- Front half of a cabinet's floor; turned over, the same part is the roof. 6,000 a year.
- Datum: middle of the outside front edge; x sideways, y back, z up.
- Side panels: outer faces at x ±155, starting at y 21. Their bottom flanges fill z 1.0 to 1.8, reach in to x ±133 and run back to y 189. M4 nuts in the sides at y 40, z 10. Under each screw head a toothed washer, 8 mm across, must earth this part through bare metal.
- Rear tub: its floor fills z 2.7 to 3.5 from y 168 back. This part must locate it from inside; the tub slides on from behind.
- Door pivot: a clip-in bush, neck 9.6 mm, barb 10.4 mm, grip 1.1 mm, seated at z 20, y 10, and x 143 on either hand.
- The bush brings 14 N down and up to 200 N sideways.
- Gear begins at z 31.5. Dry rooms.

The bush needs a firm seat 20 mm up, so I fold the front edge into a boxed lip 20 mm high and 20 mm deep. An ear at each end is spot welded to the side flange and closes the box. Pivot holes of 9.8 mm at both ends allow either hand.

The part is 0.8 mm DC01 steel, punched, folded and powder coated; with its coat the sheet stays inside the bush's 1.1 mm grip. The side flanges, also 20 mm high, lie outside the side panels with 0.2 mm for two coats and take one screw each. The land under each toothed washer is masked from the powder, so that the washer bonds the panels.

At the rear the plate narrows to a tongue 262 mm wide, which passes between the side panels' flanges with 2 mm to spare each side. It steps up 4.4 mm at 25 degrees, then keeps rising at 5 degrees to lead the tub on. It clears the tub's floor by about 1.1 mm at the tub's edge and ends 14 mm inside.

CAD program (CadQuery, mm):

```python
"""Tray. Origin: middle of the outside front edge, as the floor. Turned over, it is the roof."""

from math import radians, tan
import cadquery as cq

WIDTH = 312
T = 0.8  # panel sheet; every inside bend radius is one thickness
COAT = 0.1  # room for the powder coat on each face of a screwed lap
RELIEF = 3  # corner relief, from the outside corner
CORNER_R = 3
SCREW_HOLE = 5
SCREW_Z = 10  # height of the side screws, from the outside
SLIP = 0.9  # room for coat and bends above and below the back's roof and floor
BACK_INSET = 2 * T + 2 * COAT + SLIP
TAB_H = 15
TRAY_L, TRAY_SCREW_Y = 163, 40
LIP_H, LIP_X = 20, WIDTH / 2 - 1.5 * T
SLIT_X, SLIT_PITCH, SLIT_W, SLIT_L = 118, 8, 2.5, 5
TONGUE_W, TONGUE_Y, TONGUE_END, TONGUE_ANGLE, TONGUE_RISE = 262, 156, 182, 25, BACK_INSET + T + SLIP
TONGUE_KNEE = TONGUE_Y + TONGUE_RISE / tan(radians(TONGUE_ANGLE))
TONGUE_LEAD = 5  # its end still slopes, as a lead-in for the back
GLASS_Y = 10  # middle of the door's glass, in line with the pivots
BUSH_D = 9.6
PIVOT_X = 143
PIVOT_HOLE = BUSH_D + 0.2


def bent(*corners, t=T):
    """Section of a sheet whose middle runs through the corners."""
    edges = []
    for path in (corners, corners[::-1]):  # out along one face of the sheet, back along the other
        points = [cq.Vector(*corner) for corner in path]
        ways = [(q - p).normalized() for p, q in zip(points, points[1:])]
        sides = [cq.Vector(way.y, -way.x) * (t / 2) for way in ways]
        here = points[0] + sides[0]
        for i, corner in enumerate(points[1:-1]):
            setback = 1.5 * t * tan(ways[i].getAngle(ways[i + 1]) / 2)
            start = corner - ways[i] * setback + sides[i]
            end = corner + ways[i + 1] * setback + sides[i + 1]
            edges.append(cq.Edge.makeLine(here, start))
            edges.append(cq.Edge.makeTangentArc(start, ways[i], end))
            here = end
        edges.append(cq.Edge.makeLine(here, points[-1] + sides[-1]))
        edges.append(cq.Edge.makeLine(points[-1] + sides[-1], points[-1] - sides[-1]))
    return cq.Sketch().face(cq.Wire.assembleEdges(edges))


x, rise, lead = WIDTH / 2, TONGUE_RISE + T / 2, (TONGUE_END - TONGUE_KNEE) * tan(radians(TONGUE_LEAD))

# plate and side flange
tray = (
    cq.Workplane("XZ", origin=(0, TRAY_L, 0))
    .placeSketch(bent((0, T / 2), (x - T / 2, T / 2), (x - T / 2, LIP_H)))
    .extrude(TRAY_L)
    .cut(cq.Workplane("XY").box(WIDTH, 2 * RELIEF, 2 * RELIEF))
)

# boxed lip
lip = (
    cq.Workplane("YZ")
    .placeSketch(bent((RELIEF, T / 2), (T / 2, T / 2), (T / 2, LIP_H - T / 2), (LIP_H, LIP_H - T / 2)))
    .extrude(x - RELIEF)
)
lip_end = cq.Workplane("XY", origin=(0, 0, RELIEF)).box(LIP_X, T, LIP_H - 2 * RELIEF, centered=False)
tray = tray.union(lip).union(lip_end)

# ear that closes the lip, with one spot weld to the flange
ear = (
    cq.Workplane("XZ", origin=(0, LIP_H, 0))
    .placeSketch(bent((x - RELIEF, LIP_H - T / 2), (x - 1.5 * T, LIP_H - T / 2), (x - 1.5 * T, LIP_H - TAB_H)))
    .extrude(LIP_H - RELIEF)
)
tray = tray.union(ear)

# tongue, stepped to lie inside the back
notch = cq.Workplane("XY", origin=(0, TONGUE_Y - RELIEF, 0)).box(TONGUE_W / 2 + RELIEF, TRAY_L, T, centered=False)
tongue = (
    cq.Workplane("YZ")
    .placeSketch(
        bent((TONGUE_Y - RELIEF, T / 2), (TONGUE_Y, T / 2), (TONGUE_KNEE, rise), (TONGUE_END, rise + lead))
    )
    .extrude(TONGUE_W / 2)
    .faces(">Y")
    .edges(">X")
    .fillet(CORNER_R)
)
tray = tray.cut(notch).union(tongue)

slits = (
    cq.Workplane("XY", origin=(SLIT_X, 0, 0))
    .rarray(SLIT_PITCH, 1, 3, 1)
    .box(SLIT_W, 2 * SLIT_L, 2 * SLIT_L)
)
pivot = cq.Workplane("XY", origin=(PIVOT_X, GLASS_Y, LIP_H)).circle(PIVOT_HOLE / 2).extrude(-T)
screw = cq.Workplane("YZ", origin=(x, TRAY_SCREW_Y, SCREW_Z)).circle(SCREW_HOLE / 2).extrude(-T)
tray = tray.cut(slits).cut(pivot).cut(screw)

result = tray.mirror("YZ", union=True)
```
